- Fingertip of a robotic middle finger. It touches the objects and hides the ends of two control lines.
- Datum: the glued face on the end link, on the finger's axis; z to the palm side.
- End link: round, 15 mm across, with a slight flat on its back.
- A loose key, 8 by 2.6 by 4 mm, sits half in each piece, centred, its long side across the finger.
- Two knots, 3 mm across, stand out of the link at z = 3.7 and z = −4.9.
- The finger must end 17 mm ahead of the face.
- Load: 1.5 N at the tip, any way across.
- It goes on last, after the lines are knotted. It should look like a fingertip.
- 20 a year, for dry rooms.

At 1.5 N on a 17 mm lever the glued face sees only 26 N·mm, so the cap's shape follows from knots, looks and printing.

It is a turned shape, 15.8 mm across at the face and rounded to the tip. The rim stands 0.4 mm proud of the link, which hides small errors in the glued joint.

The knots get one slot, 3.2 mm wide and reaching 6.4 mm to either side of the axis. It is straight for 3 mm and then closes at 45° to a point. So the cap prints in PLA on its flat face with no support inside, where none could be reached. At the rim 1.3 mm of wall is left at the slot's corners.

A pocket 2.15 mm deep takes half of the key and sets the cap's angle. That matters, because a flat on the back, sunk 0.6 mm at its root, marks the nail. The key also fits half a turn round, so the cap is glued on with its nail to the same side as the link's flat.

The part in CadQuery (millimetres):

```python
"""Middle tip cap. Origin on the end link's pin, 10.4 mm behind the glued face; x to the fingertip, z to the palm side."""

import cadquery as cq

GLUE_GAP = 0.15  # a side, round the glued key
WIDTH = 19  # at the thickest place of the first link
LUG_R = 0.29  # of the fork lugs and small tongues
END_GIRTH = 0.79
CAP_SEAM = 0.38
CAP_RIM = 0.4  # the tip cap stands proud by this
NAIL_START, NAIL_STEP = 0.28, 0.6  # share of the cap's length; depth at the nail's root
SLOT_W = 3.2
HEADROOM = 0.7  # from the opening line to the outer side of its passage
KEY_W, KEY_H, KEY_L = 8, 2.6, 4  # glued key between the halves of a link
ANCHOR_HOLE = 1.2
KNOT_R = 1.5

tip = 27.5  # last pin to tip
face = round(CAP_SEAM * tip, 1)  # from the link's pin to its glued face
d = round(END_GIRTH * WIDTH, 1)  # diameter of the end link
r, length = d / 2 + CAP_RIM, tip - face

lug_r = round(LUG_R * WIDTH, 1)
line_z = 0.6 - lug_r  # where the opening line passes the pin
passage_z = line_z - HEADROOM  # the outer side of the line's passage
anchor_z = passage_z + ANCHOR_HOLE / 2 + 0.1
line = KNOT_R - anchor_z

cap = (
    cq.Workplane("XY")
    .moveTo(tip, 0)
    .lineTo(face, 0)
    .lineTo(face, r)
    .spline(
        [(face + 0.45 * length, 0.95 * r), (face + 0.82 * length, 0.7 * r), (tip, 0)],
        tangents=[(1, 0), (0, -1)],
        includeCurrent=True,
    )
    .close()
    .revolve(360, (0, 0, 0), (1, 0, 0))
)

nail = face + NAIL_START * length
nail_cut = (
    cq.Workplane("XZ")
    .polyline([(nail, NAIL_STEP - 0.98 * r), (tip, -0.62 * r), (tip, -2 * r), (nail, -2 * r)])
    .close()
    .extrude(r, both=True)
)

# half of the key
key_pocket = cq.Workplane("XY", origin=(face, 0, 0)).box(
    KEY_L + 2 * GLUE_GAP, KEY_W + 2 * GLUE_GAP, KEY_H + 2 * GLUE_GAP
)

# room for the knots
knot_slot = (
    cq.Workplane("XZ")
    .polyline([(face, -line), (face + 3, -line), (face + 3 + line, 0), (face + 3, line), (face, line)])
    .close()
    .extrude(SLOT_W / 2, both=True)
)

result = cap.cut(nail_cut).cut(key_pocket).cut(knot_slot)
```
